Under each plug-in surge module a feeler must show whether the module is sound: free, it stands 3.3 mm above the module's seat; a sound module presses it flush. Heights count from the floor below it, sideways sizes from the axis of its guide, which is 5.5 mm square and 9.3 mm high. The seat lies between 14.2 and 15.5 mm, with a 3.2 x 1.8 mm slot centred 1.8 mm to one side. On the other side the rising feeler has to push a finger, 9.9 to 12 mm high and sloped at 25° from the vertical, 1.5 mm away, until its lower edge is 2.2 mm off the axis. A spring 3 mm in diameter lifts it with 3.8 to 7.9 N, and a sprung hook 2.75 mm off the axis, with its underside at 8.7 mm, keeps it in during assembly. The hook stands in a 4 mm wide gap in one of the guide's other two walls. 200,000 a year, flame class V-0.

The feeler turns a vertical stroke into a sideways one, so it is a wedge in a guide. Its body is 5.2 mm square, which leaves 0.15 mm of play a side. A ramp at 25° matches the finger and moves it by 3.3 x tan 25° = 1.5 mm.

The tip is only 2.8 x 1.4 mm, and the wider body beneath it forms a shoulder that stops under the seat. When free, the foot is 3.5 mm above the floor, so the tip can go flush with 0.2 mm to spare.

The spring sits in a 3.3 mm bore from below. This saves height and keeps the spring upright. A small bump on one side, 0.7 mm proud, snaps under the hook.

PA6 V0 meets the flame class and slides well enough on the finger. The pin is moulded upright and gated at its foot, so no gate mark touches the ramp.

The model, in FreeCAD:

```python
"""Status pin, drawn raised. z = 0 lies 8 mm below the floor; the guide's axis is at x = 0, y = -3.7."""

import math
import FreeCAD as App
import Part
from FreeCAD import Vector

DRAFT = 0.6
PITCH = 18
SEAT_Z = 23.5
DECK = 1.3
UNDER_Z = SEAT_Z - DECK
FLOOR_Z = 8
TIP_Y, TIP, TIP_Z = -5.5, (2.8, 1.4), 26.8
PIN_Y, PIN_W, PIN_BORE, PIN_TRAVEL, RAMP_Z, RAMP = -6.3, 5.2, 3.3, 3.5, 17.3, 25
BUMP, BUMP_Z = (0.7, 1.6), 16.5
PIN_MIDDLE = PIN_Y + PIN_W / 2
PIN_SEAT, PIN_CORING, PIN_CORING_Y = 17.8, 2, PIN_MIDDLE - 0.6


def tan(degrees):
    return math.tan(math.radians(degrees))


def span(middle, size):
    return middle - size / 2, middle + size / 2


def rib(xs, ys, root, tip):
    """A drafted block: xs by ys at its root, narrower at its tip."""
    length, width, height = xs[1] - xs[0], ys[1] - ys[0], tip - root
    lean = height * tan(DRAFT)
    x, y = length / 2, width / 2
    block = Part.makeWedge(-x, 0, -y, lean - y, lean - x, x, height, y, y - lean, x - lean)
    block.Placement = App.Placement(Vector(sum(xs) / 2, sum(ys) / 2, root), App.Rotation(Vector(1, 0, 0), 90))
    return block


def ramp_y(z):
    """The y at which the ramp of the raised pin lies at height z."""
    return PIN_Y + PIN_W - 0.1 - (z - RAMP_Z) * tan(RAMP)


foot = FLOOR_Z + PIN_TRAVEL

# hollow body with a ramp
pin = rib(span(0, PIN_W), span(PIN_MIDDLE, PIN_W), foot, UNDER_Z)
profile = Part.makePolygon([
    Vector(-PIN_W, ramp_y(foot), foot),
    Vector(-PIN_W, PITCH, UNDER_Z),
    Vector(-PIN_W, ramp_y(UNDER_Z), UNDER_Z),
    Vector(-PIN_W, ramp_y(foot), foot),
])
pin = pin.cut(Part.Face(profile).extrude(Vector(2 * PIN_W, 0, 0)))

# bump that snaps under the hook
pin = pin.fuse(rib((-PIN_W / 2 - BUMP[0], 0), span(PIN_MIDDLE, BUMP[1]), foot, BUMP_Z))

bore = Part.makeCone(PIN_BORE / 2 + 0.06, PIN_BORE / 2, PIN_SEAT - foot, Vector(0, PIN_MIDDLE, foot))
coring = Part.makeCone(0.75, 0.65, PIN_CORING, Vector(0, PIN_CORING_Y, PIN_SEAT))
pin = pin.cut(bore).cut(coring)

pin = pin.fuse(rib(span(0, TIP[0]), span(TIP_Y, TIP[1]), UNDER_Z - 1, TIP_Z)).removeSplitter()
top_edges = [e for e in pin.Edges if all(abs(v.Z - TIP_Z) < 1e-4 for v in e.Vertexes)]
pin = pin.makeFillet(0.3, top_edges)

result = pin
Part.show(result)
```
